- Cover for the belt drive on the side of a robot's wrist fork.
- Datum: the wrist axis, on the fork's flat outer face; x points back to the motor.
- Face outline: R104 round the axis, tapering to a tail 128 wide that ends at x = 300.
- M5 threads at (293, 0), (183, ±68), (68, ±87) and (-97, 0). A 1 mm gasket lies between.
- Inside: a Ø34 pulley hub and its shaft reach 40 out at the axis; the motor's shaft reaches 35 at x = 172.5. Round it a plate of 126 × 82 carries screw heads up to 11 high. The belt runs 15 to 30 out.
- Coolant jets and knocks from workpieces.
- Dealers take it off to tension the belt.
- 300 per year.

The cover must bear knocks and press evenly on a gasket about a metre round. Thin sheet would bow between six screws, so it is an A356 sand casting with a stiff rim. At 300 a year a pattern is cheaper than a drawing or moulding tool.

The rim follows the fork's outline and is milled flat. Its land is about 17 wide, which leaves room for the screw holes and an unbroken strip of gasket inside them. The screw faces are spot-faced 8 above the rim.

Inside the screws rises a dome, 47 high and 5 thick at the top. With the gasket that leaves 3 mm over the end of the pulley's shaft. The dome narrows smoothly from R92 at the rim to R64 at the top and shortens at the tail, so it draws from the sand without a loose piece, sheds water and has no square edge to catch a workpiece.

The part in build123d (millimetres):

```python
"""J5 cover. Its milled rim is on z = 0, which lies 1 mm, the gasket, outside the fork's face; the dome rises toward +Z."""

import math
from collections import namedtuple
from build123d import *

X, Y, Z = Vector(1, 0, 0), Vector(0, 1, 0), Vector(0, 0, 1)


def frame(origin, up, along=None):
    return Plane(origin, along or (Y if abs(up.X) > 0.9 else X), up)


def polar(r, degrees):
    return (r * math.cos(math.radians(degrees)), r * math.sin(math.radians(degrees)))


def corners(w, h):
    return [(sx * w / 2, sy * h / 2) for sx, sy in ((1, 1), (-1, 1), (-1, -1), (1, -1))]


def mirrored(points):
    return [*points, *[(u, -v, *rest) for u, v, *rest in reversed(points) if v]]


STOCK = 3
PITCH = {3: 0.5, 4: 0.7, 5: 0.8, 6: 1, 8: 1.25, 10: 1.5, 12: 1.75, 16: 1.5}
CLEAR = {3: 3.4, 4: 4.5, 5: 5.5, 6: 6.6, 8: 9, 10: 11, 12: 13.5}
SINK = {4: 8, 5: 10, 6: 11, 8: 15, 10: 18, 12: 20}
NEAR_R = 104
NEAR_TAIL = (300, 64, 56)
DOME = [(0, 92, (289, 53, 46)), (18, 89, (270, 51, 44)), (32, 84, (250, 48, 41)), (42, 76, (232, 43, 37)), (47, 64, (216, 35, 30))]  # near cover: height, radius, tail
COVER_WALL = 5
COVER_GRIP = 8
NEAR_SCREWS = mirrored([(293, 0), (183, 68), (68, 87), (-97, 0)])


def outline(points, at=Plane.XY):
    """A polygon; a third number rounds that corner."""
    with BuildSketch(at) as sketch:
        with BuildLine():
            Polyline(*[p[:2] for p in points], close=True)
        make_face()
        for u, v, radius in (p for p in points if len(p) > 2):
            fillet(sketch.vertices().sort_by_distance((u, v, 0))[0], radius)
    return sketch.sketch


def spin(points, at=Plane.XY, mode=Mode.ADD, arc=360):
    """Revolves an outline (radius, height) about the normal of a plane."""
    revolve(outline(points, Plane(at.origin, at.x_dir, -at.y_dir)), Axis(at.origin, at.z_dir), arc, mode=mode)


def prism(points, at, start, end, mode=Mode.ADD):
    extrude(outline(points, at.offset(start)), end - start, at.z_dir, mode=mode)


def slab(w, h, radius, start, end, at=Plane.XY, centre=(0, 0), mode=Mode.ADD):
    prism([(centre[0] + u, centre[1] + v, radius)[: 3 if radius else 2] for u, v in corners(w, h)], at, start, end, mode)


def blend(part, radius):
    """Rounds the corners that the last feature has made."""
    fillet(part.edges(Select.NEW), radius)


FLAT_CORNER, POINT_ANGLE, TWIST_ANGLE = 10, 140, 118
Seat = namedtuple("Seat", "name at d cored depth rise lead", defaults=(0, STOCK, 0))  # a round face, or with a lead-in a fitted bore
Flat = namedtuple("Flat", "name at w h rise", defaults=(STOCK,))
Slot = namedtuple("Slot", "name at w length depth")  # along X of its plane
Holes = namedtuple("Holes", "name at points d depth kind rise point", defaults=("drill", 0, POINT_ANGLE))  # kind: drill, tap, ream or sink


def drilled(holes):
    """Diameter and full depth of the drill that opens these holes."""
    if holes.kind == "tap":
        return round(holes.d - PITCH[holes.d] + 0.001, 1), holes.depth + 2 * PITCH[holes.d]
    return (holes.d - 0.2, holes.depth + (0.5 if holes.point == TWIST_ANGLE else 1)) if holes.kind == "ream" else (holes.d, holes.depth)


def machine(cuts):
    for cut in cuts:
        if isinstance(cut, Flat):
            slab(cut.w, cut.h, FLAT_CORNER, 0, cut.rise + 1, cut.at, mode=Mode.SUBTRACT)
        elif isinstance(cut, Slot):
            with BuildSketch(cut.at) as sketch:
                SlotOverall(cut.length, cut.w)
            extrude(sketch.sketch, -cut.depth, mode=Mode.SUBTRACT)
        elif isinstance(cut, Seat):
            r, top = cut.d / 2, cut.rise + 1
            mouth = [(r, -cut.lead), (r + cut.lead, 0), (r + cut.lead, 0.01), (0, 0.01)] if cut.lead else [(r, top), (0, top)]
            spin([(0, -cut.depth), (r, -cut.depth), *mouth], cut.at, Mode.SUBTRACT)
        else:
            d, depth = drilled(cut)
            point = 0 if cut.kind == "sink" else d / 2 / math.tan(math.radians(cut.point / 2))
            pilot = [(d / 2, -depth), (d / 2, -cut.depth)] if d < cut.d else []
            with BuildPart(mode=Mode.PRIVATE) as hole:
                spin([(0, -depth - point), *pilot, (cut.d / 2, -cut.depth), (cut.d / 2, cut.rise + 0.01), (0, cut.rise + 0.01)])
            add([place * hole.part for place in spots(cut.at, cut.points)], mode=Mode.SUBTRACT)


def spots(at, points, lift=0, on=Location()):
    return [on * at.location * Pos(u, v, lift) for u, v in points]


def cheek(at, radius, tail, inset=0):
    """Outline of a fork arm and its cover: round at J5, tapering to a rounded tail."""
    end, half, corner = tail
    centre = Vector(end - corner, half - corner)
    turn = math.degrees(math.atan2(centre.Y, centre.X) + math.acos((radius - corner) / centre.length))
    r, c = radius - inset, corner - inset
    flip = lambda p: (p.X, -p.Y)
    nose, flank, mid, back = Vector(*polar(r, turn)), centre + Vector(*polar(c, turn)), centre + Vector(*polar(c, turn / 2)), centre + Vector(c, 0)
    with BuildSketch(at) as sketch:
        with BuildLine():
            ThreePointArc(nose, (-r, 0), flip(nose))
            Line(nose, flank), Line(flip(nose), flip(flank)), Line(back, flip(back))
            ThreePointArc(flank, mid, back), ThreePointArc(flip(flank), flip(mid), flip(back))
        make_face()
    return sketch.sketch


def cover_cuts(radius, tail, screws, spot, rise):
    rim, top = frame(((tail[0] - radius) / 2, 0, 0), -Z), frame(Z * COVER_GRIP, Z)
    return [Flat("gasket face", rim, tail[0] + radius + 10, 2 * radius + 10), Holes("screw holes", frame((0, 0, 0), -Z), screws, CLEAR[5], COVER_GRIP + 2),
            Holes("screw faces", top, screws, spot, 0, "sink", rise)]


J5_COVER_CUTS = cover_cuts(NEAR_R, NEAR_TAIL, NEAR_SCREWS, SINK[5], 12)


def j5_cover_room():
    with BuildPart() as part:
        loft([cheek(Plane.XY.offset(z - COVER_WALL), radius, tail, COVER_WALL * (1 - z / DOME[-1][0] / 2)) for z, radius, tail in DOME])
    return part.part


def j5_cover_casting():
    with BuildPart() as part:
        extrude(cheek(Plane.XY.offset(-STOCK), NEAR_R, NEAR_TAIL), STOCK + COVER_GRIP + 1, taper=3)
        fillet(part.edges().group_by(Axis.Z)[-1], 2)
        loft([cheek(Plane.XY.offset(z), radius, tail) for z, radius, tail in DOME])
        blend(part, 3)
        add(j5_cover_room(), mode=Mode.SUBTRACT)
    return part.part


with BuildPart() as part:
    add(j5_cover_casting())
    machine(J5_COVER_CUTS)

result = part.part
```
